The rear wall of a wafer rinser's bowl also sets the line of the motor, whose seal housing bolts to it. One per machine, 150 a year.

Datum: the bowl's axis and the housing's seat; y up, z into the bowl, mm.
- Housing: flange 100 across, spigot 59.9 across and 6.35 long, O-ring in its face. Four M6 countersunk screws from inside the bowl, on a 76 circle, the first 22.5° from horizontal.
- Shell: 316L, 228.6 outside, wall 2.28, its end at z = 4.85; welded on.
- Gutter under the bowl: 44 wide, underside at y = -144.5; its end is welded to this wall at z = 4.85.
- Drain tube: 31.75 outside, at y = -128, welded in from behind.
- Loads: about 100 N of weight and 3.5 N·m of motor torque.
- Deionized water and hot nitrogen, 100 °C. The seat must be square to the bowl's mouth after welding.

Weld distortion is the main problem, because a tilted seat would tilt the rotor. So I start from 7.94 mm plate, 1.59 mm more than the 6.35 mm needed at the seat. Once the bowl is welded, a 104 mm recess is faced into that surplus, and the 60 mm bore is cut in line with the mouth.

The plate is 316L, laser-cut with a tongue 50 mm wide that closes the gutter's end. It leaves 3 mm beside the gutter and 6.35 mm below it for the weld. One blank thus closes both bowl and gutter.

A step 1.5 mm high and 223.74 mm across is milled round the inner face. It centres the shell with 0.15 mm of play and keeps it round for welding.

The M6 heads need 3.7 mm of the 6.35 mm at the seat, so they lie flush inside the bowl. The drain hole is 32.05 mm, 0.3 mm over its tube.

The part in build123d (millimetres):

```python
"""Bowl back."""

from functools import cache
from math import cos, radians, sin
from build123d import *

SHEET = 6.35
GA13 = 2.28
THICK_PLATE = 7.94
EASE = 0.6
CLEAR = {3: 3.4, 4: 4.5, 5: 5.5, 6: 6.6, 8: 9}
HOSE_ID = 31.75
BOWL_R = 114.3
TROUGH_W = 44
TROUGH_Y = -144.5
DRAIN_Y = -128
WELD_PLAY = 0.3  # on diameter: of the step in the shell, and of the drain tube in its hole
SHELL_STEP, SHELL_SEAT_R = 1.5, BOWL_R - GA13 - WELD_PLAY / 2  # the step rounds the shell's end for welding
HOUSING_SEAT_R = 52
HOUSING_SPIGOT_R = 30
HOUSING_SCREW_R = 38
X, Y, Z = Vector(1, 0, 0), Vector(0, 1, 0), Vector(0, 0, 1)
ON_FLOOR = (Align.CENTER, Align.CENTER, Align.MIN)


def ring_of(radius, count, start=0):
    return [(radius * cos(radians(start + k * 360 / count)), radius * sin(radians(start + k * 360 / count))) for k in range(count)]


HOUSING_SCREWS = ring_of(HOUSING_SCREW_R, 4, 22.5)


def both_sides(points):
    """The right half of an outline, completed by its mirror image."""
    return [*points, *[(-p[0], *p[1:]) for p in reversed(points)]]


def outline(points):
    """A polygon through (x, y), or (x, y, corner radius)."""
    with BuildSketch() as sketch:
        Polygon(*[p[:2] for p in points], align=None)
        for p in points:
            if len(p) > 2:
                fillet(sketch.vertices().sort_by_distance((p[0], p[1], 0))[0], p[2])
    return sketch.sketch


def prism(points, start, end, axis="Z", mode=Mode.ADD):
    """An outline on the other two axes (X: y, z; Y: x, z; Z: x, y), extruded from start to end."""
    plane, way = {"X": (Plane.YZ, X), "Y": (Plane.XZ, Y), "Z": (Plane.XY, Z)}[axis]
    extrude(Pos(way * start) * (plane * outline(points)), end - start, dir=way, mode=mode)


def turned(points, mode=Mode.ADD):
    """A section (r, z) revolved about z."""
    revolve(Plane.XZ * outline(points), Axis.Z, mode=mode)


def facing(at, way, across=None):
    return Plane(Vector(at), x_dir=across, z_dir=way).location


def boss(places, way, d, length, mode=Mode.ADD):
    with Locations(*[facing(p, way) for p in places]):
        Cylinder(d / 2, length, align=ON_FLOOR, mode=mode)


def drill(places, way, d, depth):
    boss(places, way, d, depth, Mode.SUBTRACT)


def countersink(places, way, d, depth, sunk=0.0):
    """Clearance holes for ISO 10642 screws, whose heads lie sunk under the face."""
    drill(places, way, CLEAR[d], depth)
    with Locations(*[facing(p, way) for p in places]):
        Cone(1.12 * d + sunk, d / 2, 0.62 * d + sunk, align=ON_FLOOR, mode=Mode.SUBTRACT)


def ease(places, way, d, width=EASE):
    """Chamfers the mouths of holes."""
    with Locations(*[facing(p, way) for p in places]):
        Cone(d / 2 + width, d / 2, width, align=ON_FLOOR, mode=Mode.SUBTRACT)


def at_z(points, z):
    return [(p[0], p[1], z) for p in points]


@cache
def make_bowl_back():
    """z = 0 is the seal housing's seat, which is faced and bored in line with the mouth when the bowl is welded."""
    outside, rim = SHEET - THICK_PLATE, SHEET - SHELL_STEP
    with BuildPart() as part:
        turned([(0, outside), (BOWL_R, outside), (BOWL_R, rim), (SHELL_SEAT_R, rim), (SHELL_SEAT_R, SHEET), (0, SHEET)])
        prism(both_sides([(TROUGH_W / 2 + 3, 0), (TROUGH_W / 2 + 3, TROUGH_Y - SHEET, 6)]), outside, rim)
        drill([(0, 0, 0)], -Z, 2 * HOUSING_SEAT_R, THICK_PLATE)
        drill([(0, 0, 0)], Z, 2 * HOUSING_SPIGOT_R, SHEET)
        ease([(0, 0, 0)], Z, 2 * HOUSING_SPIGOT_R)
        drill([(0, DRAIN_Y, outside)], Z, HOSE_ID + WELD_PLAY, THICK_PLATE)
        countersink(at_z(HOUSING_SCREWS, SHEET), -Z, 6, SHEET)
    return part.part


result = make_bowl_back()
```
